For roll control, the right wing of a drone needs a movable trailing edge, 740 mm long, that swings 20° up and down about a line in the upper surface at 80% of the chord. The wing's chord is 312 mm at the inboard end and 216 mm at the outboard end; at the hinge it is 16.5 and 11.9 mm thick, both its surfaces run straight from there to a 1.6 mm trailing edge, and the wing's skins end 1 mm ahead of the hinge line, where a plywood web closes the wing from skin to skin. A cloth hinge lies across the gap on top, and a 2 mm thick metal horn, 90 mm from the inboard end, brings up to 133 N from a pushrod 21 mm below the hinge; the horn's tab lies 17 to 29 mm behind the hinge and reaches 7.2 mm up from the aileron's underside; make 120 a year for outdoor use.

The shape is a long, slim wedge with flat faces, so it can be routed from solid spruce. At about 120 g it is light enough, and it needs no skins, ribs or core to assemble. Paint seals it.

The front edge starts 1 mm behind the hinge line, which leaves a 2 mm gap to the skin for the cloth to flex in. Below the top 1.5 mm, the front face slopes back at 32°. When the aileron swings down 20°, its lower front edge moves toward the wing, and the slope keeps it clear.

The horn sits in a slot 2.2 mm wide and about 16 mm long, cut from below. It is glued on both faces, so the pushrod's force enters the wood over an area and not through screws near a thin edge.

CAD program (build123d, mm):

```python
"""Right aileron. The origin lies on the hinge line at the horn, 90 mm from the inboard end; x aft, y outboard along the hinge, z square to the upper surface."""

import math
from build123d import *

CUT = Mode.SUBTRACT
X, Y, Z = Vector(1, 0, 0), Vector(0, 1, 0), Vector(0, 0, 1)
SIDE = Plane(origin=(0, 0, 0), x_dir=X, z_dir=-Y)  # sketches in x and z
PLY = 3
INCIDENCE = 2
ROOT_CHORD = 320
TIP_CHORD = 175
PANEL = 1120
EDGE = 0.8  # half the trailing edge
AILERON, AILERON_AT = (60, 800), 0.8
WING_SERVO = 150
HORN_TAB = (17, 29, -3)


def along(at, way, x_dir=None):
    """A place whose z points the given way."""
    return Plane(origin=at, x_dir=x_dir, z_dir=way).location


def spot(place, *point):
    return (place * Pos(*point)).position


def heading(place, way):
    return spot(place, way) - place.position


def oblong(x0, x1, y0, y1, radius=0):
    return ((x0, y0, radius), (x1, y0, radius), (x1, y1, radius), (x0, y1, radius))


def outline(points):
    """A flat face through corners (x, y) or (x, y, radius)."""
    face = Face(Wire.make_polygon([p[:2] for p in points]))
    for p in points:
        if len(p) > 2 and p[2]:
            face = face.fillet_2d(p[2], [face.vertices().sort_by_distance((p[0], p[1], 0))[0]])
    return face


def prism(shape, low, high, mode=Mode.ADD, plane=Plane.XY, grow=0):
    """Extrudes an outline between two heights over a plane."""
    face = shape if isinstance(shape, Face) else outline(shape)
    if grow:
        face = Face(face.outer_wire().offset_2d(grow))
    extrude(plane.offset(low) * face, high - low, dir=plane.z_dir, mode=mode)


def arch(f, chord, height, crest, straight):
    """Height of a convex surface at the fraction f of the chord: round nose, crest, and a straight run to the trailing edge."""
    if f < crest:
        s = math.sqrt(f / crest)
        return (height * chord + EDGE) * (1.15 * s + 0.7 * s ** 2 - 0.85 * s ** 3)
    fall = lambda g: (min(g, straight) - crest) ** 2 + 2 * (straight - crest) * max(g - straight, 0)
    return height * chord * (1 - fall(f) / fall(1)) + EDGE


class Panel:
    """A lifting surface along y. nose, end and hinge: x at y = 0 and sweep. The wing is 12 % thick and flat below; the symmetric section isn't used here."""

    def __init__(self, nose, end, hinge, cambered):
        self.nose, self.end, self.hinge = (lambda y, line=line: line[0] + line[1] * y for line in (nose, end, hinge))
        self.cambered = cambered
        self.straight = {1: 0.72, -1: 0.14} if cambered else {1: 0.62, -1: 0.62}

    def height(self, f, chord, side):
        if not self.cambered:
            return side * arch(f, chord, 0.06, 0.3, self.straight[side])
        if side > 0:
            return arch(f, chord, 0.097, 0.33, self.straight[side])
        return -(EDGE + chord * (1 - f) * math.tan(math.radians(INCIDENCE))) * math.sqrt(1 - (1 - min(f / self.straight[side], 1)) ** 2)

    def z(self, x, y, side, wall=0.0):
        chord = self.end(y) - self.nose(y)
        return self.height((x - self.nose(y)) / chord, chord, side) - side * wall

    def profile(self, chord, wall=0.0, thin=1.0):
        """The section as a flat face, nose at the origin; with a wall, the room inside."""
        curve = lambda s: Vector(chord * s * s, thin * self.height(s * s, chord, 1 if s > 0 else -1))
        point = lambda s: curve(s) + (curve(s + 1e-4) - curve(s - 1e-4)).normalized().cross(Z) * wall
        low, high = -math.sqrt(self.straight[-1]), math.sqrt(self.straight[1])
        steps = [low * k / 9 for k in range(9, 0, -1)] + [high * k / 14 for k in range(15)]
        last = math.sqrt(1 - (1 + (wall - 0.7) * 10) / chord) if wall > 0 else 1
        nose = Edge.make_spline([point(s) for s in steps], parameters=steps)
        tail = [point(high), point(last) - X * min(wall, 0), point(-last) - X * min(wall, 0), point(low)]
        return Face(Wire([nose, *(Edge.make_line(a, b) for a, b in zip(tail, tail[1:]))]))

    def section(self, y, wall=0.0, thin=1.0):
        return Pos(self.nose(y), y) * (SIDE * self.profile(self.end(y) - self.nose(y), wall, thin))

    def solid(self, y0, y1, wall=0.0):
        return Solid.make_loft([self.section(y, wall).outer_wire() for y in (y0, y1)], ruled=True)

    def place(self, x, y, side):
        """A place on the surface, z outward."""
        here, aft, out = (Vector(a, b, self.z(a, b, side)) for a, b in ((x, y), (x + 0.1, y), (x, y + 0.1)))
        return along(here, (aft - here).cross(out - here) * side)

    def hinge_point(self, y):
        return Vector(self.hinge(y), y, self.z(self.hinge(y), y, 1))

    def hinge_place(self, y):
        """On the hinge: y along it, z square to the upper surface."""
        way = self.hinge_point(y + 100) - self.hinge_point(y)
        up = (Vector(self.end(y), y, EDGE) - self.hinge_point(y)).cross(way)
        return along(self.hinge_point(y), up, way.cross(up))

    def horn_place(self, y):
        """Under the hinge, 15 mm above the pushrod: y along the hinge, x along the pushrod."""
        way = self.hinge_point(y + 100) - self.hinge_point(y)
        aft = way.cross(heading(Rot(Y=-INCIDENCE), Z) if self.cambered else Z)
        drop = self.hinge_point(y).Z - (self.z(self.hinge(y), y, -1) + 10.2 if self.cambered else 0)
        return along(self.hinge_point(y), aft.cross(way), aft) * Pos(Z=-drop)

    def web_place(self):
        """The rear web's frame: x along the hinge, y up, z aft."""
        way = Vector(self.hinge(1) - self.hinge(0), 1)
        return along((self.hinge(0) - 1, 0, 0), way.cross(Z), way) * Pos(Z=-PLY)


TAPER = (TIP_CHORD - ROOT_CHORD) / PANEL
wing = Panel((0, 0), (ROOT_CHORD, TAPER), (AILERON_AT * ROOT_CHORD, AILERON_AT * TAPER), True)


def surface_faces(panel, span, horn):
    """A control surface in its hinge's frame: outline, underside, the bevel that lets it swing down, and the ends of the horn's slot."""
    back = panel.hinge_place(horn).inverse()
    plan = [spot(back, x, y, panel.z(x, y, 1)) for x, y in ((panel.hinge(span[0]) + 1, span[0]), (panel.end(span[0]), span[0]), (panel.end(span[1]), span[1]), (panel.hinge(span[1]) + 1, span[1]))]
    a, b, c = (spot(back, x, y, panel.z(x, y, -1)) for x, y in ((panel.hinge(span[0]), span[0]), (panel.end(span[0]), span[0]), (panel.end(span[1]), span[1])))
    bevel = Plane(origin=(plan[0].X, 0, -1.5), z_dir=heading(Rot(Y=-32), X))
    slot = [spot(back * panel.horn_place(horn), x, 0, HORN_TAB[2]) for x in HORN_TAB[:2]]
    return [(p.X, p.Y) for p in plan], Plane(origin=a, z_dir=(b - a).cross(c - a)), bevel, (slot[0].X - 1.5, slot[1].X + 3, slot[1].Z + 0.2)


panel = wing
span = AILERON
horn = WING_SERVO

plan, underside, bevel, (x0, x1, floor) = surface_faces(panel, span, horn)
with BuildPart() as part:
    prism(plan, -25, 0)
    split(bisect_by=underside)
    split(bisect_by=bevel)
    prism(oblong(x0, x1, -1.1, 1.1, 1.05), -25, floor, CUT)

result = part.part
```
